This ring seals an oval piston in its cylinder against air from either side in turn, 3 to 8 bar.

The cylinder measures 56 x 40 mm, with full round ends, and its mouth is widened by 0.4 mm at 30°. The piston's groove is 2.2 mm wide and its floor lies 1.7 mm from the cylinder wall all round. The piston's rim stands 0.25 mm off the wall.

Strokes are 12.6 mm at 200 mm/s, in filtered air and grease, from -10 to 90 °C. Friction comes straight off the gripping force, so keep it low. We use 600 a year.

An O-ring would seal, but it can roll along the straight sides of an oval. A moulded profile with a flat heel stays upright, so I use NBR, pressed to the oval's shape.

The heel is 1.8 mm wide, which leaves 0.4 mm in the groove for the rubber to spread. The section is 2 mm high in a 1.7 mm gap, so it is squeezed by 0.3 mm, or 15%. Above a heel 0.8 mm high it tapers to a crown 0.6 mm wide: a narrow contact rubs less. The section is symmetrical, because pressure comes from both sides.

Its area is 2.9 mm² in a groove of 3.7 mm², so it can't fill up and jam. The mould parts at the shoulder beside the crown, which keeps flash off the sealing face.

CAD program (OpenSCAD, mm):

```openscad
// Piston seal.

$fn = 192;

BORE_L = 56;
BORE_W = 40;
PISTON_GROOVE_DEPTH = 1.7;
PISTON_SEAL_W = 1.8;
PISTON_SEAL_T = 2;
PISTON_SEAL_HEEL = 0.8;
PISTON_SEAL_CROWN = 0.6;
SIDES = [1, -1];
BORE_FOCUS = (BORE_L - BORE_W) / 2;
eps = 0.01;

heel = BORE_W / 2 - PISTON_GROOVE_DEPTH;

// Half section of the seal, filled in to the axis.
section = [
    [0, -PISTON_SEAL_W / 2],
    [heel + PISTON_SEAL_HEEL, -PISTON_SEAL_W / 2],
    [heel + PISTON_SEAL_T, -PISTON_SEAL_CROWN / 2],
    [heel + PISTON_SEAL_T, PISTON_SEAL_CROWN / 2],
    [heel + PISTON_SEAL_HEEL, PISTON_SEAL_W / 2],
    [0, PISTON_SEAL_W / 2]
];

// Stretches a round child into an oblong along the bore's long axis.
module oblong() {
    hull()
        for (i = SIDES)
            translate([i * BORE_FOCUS, 0, 0])
                children();
}

module seal() {
    difference() {
        oblong()
            rotate_extrude()
                polygon(section);
        oblong()
            cylinder(r = heel, h = PISTON_SEAL_W + 2 * eps, center = true);
    }
}

seal();
```
